A robot's counterbalance cylinder needs its piston and rod, 60 a year. The distance between its two pins runs from 571 to 786 mm; measured from the barrel's pin, the 64 mm bore reaches from 70 to 365 mm, and a head with a 32 mm bush and rod seal follows up to 403 mm. At the other pin an eye ends 66 mm short of the pin's centre and is joined by an M20 stud. Oil at up to 175 bar on the rod side makes it pull with 42 kN, in both directions of travel; the piston takes a 64 × 53 × 4.2 mm seal and guide tape 10 mm wide and 1.5 mm thick.

The pull never reverses, so the rod works in tension and need not resist buckling. At 32 mm the solid rod sees 52 MPa. Round the M20 thread, where only a ring is left, it sees about 86 MPa. I turn piston and rod from one bar of 42CrMo4, which leaves no joint under oil pressure, and chrome the surface for seal and bush.

The length follows from the two ends of travel. The piston's end lies 490 mm from the eye's pin. At 571 mm it stays 11 mm off the barrel's own eye, which spans the bore's end and leaves a slit on either side for the air; at 786 mm its front is still 33 mm from the head.

The piston is 36 mm long, enough for the tape groove and the seal groove with solid lands between. At 63.5 mm it is smaller than the bore, so only tape and seal touch it. The M20 thread is 29 mm deep.

The part in CadQuery (millimetres):

```python
"""Balancer rod."""

import math
import cadquery as cq

PITCH = {20: 2.5}  # ISO 261, coarse
TAP_DRILL = {20: 17.5}
SLIP_FIT = 0.06
LEAD_IN = 0.6


def tan(angle):
    return math.tan(math.radians(angle))


def both(size, about=0):
    return (about - size / 2, about + size / 2)


def tapped(z, thread, depth):
    """Blind threads, with the tap drill's run-out and point below them."""
    core, end = TAP_DRILL[thread] / 2, depth + 3 * PITCH[thread]
    return (
        cq.Workplane("XZ", origin=(0, 0, z))
        .polyline([(0, 0), (thread / 2, 0), (thread / 2, -depth), (core, -depth), (core, -end), (0, -end - core / tan(59))])
        .close()
        .revolve(360, (0, 0), (0, 1))
    )


def grooved(land, floor, low, high):
    return cq.Workplane("XY", origin=(0, 0, low)).circle(land / 2 + 1).circle(floor / 2).extrude(high - low)


BARREL_BORE = 64
BALANCE_ROD_D = 32
BALANCE_ROD_LONG = 490
ROD_STUD = 20
PISTON_LONG = 36
# a seal's groove: its two diameters, and from where to where
BALANCE_BAND = (BARREL_BORE - 0.5, BARREL_BORE - 3, *both(10.2, 10 - BALANCE_ROD_LONG))
BALANCE_GROOVE = (BARREL_BORE - 0.5, 53, *both(4.2, 24 - BALANCE_ROD_LONG))
ROD_EYE = (40, 48, 66)


def make_balancer_rod():
    """With its piston; z = 0 is the eye's pin, and the barrel's pin lies toward -z."""
    end = -BALANCE_ROD_LONG
    piston = (
        cq.Workplane("XY", origin=(0, 0, end))
        .circle(BALANCE_BAND[0] / 2)
        .extrude(PISTON_LONG)
        .edges("%CIRCLE")
        .chamfer(LEAD_IN)
    )
    rod = (
        cq.Workplane("XY", origin=(0, 0, end + PISTON_LONG))
        .circle((BALANCE_ROD_D - SLIP_FIT) / 2)
        .extrude(BALANCE_ROD_LONG - PISTON_LONG - ROD_EYE[2])
        .faces(">Z")
        .edges()
        .chamfer(LEAD_IN)
    )
    return (
        piston.union(rod)
        .cut(grooved(*BALANCE_BAND))
        .cut(grooved(*BALANCE_GROOVE))
        .cut(tapped(-ROD_EYE[2], ROD_STUD, 29))
    )


result = make_balancer_rod()
```
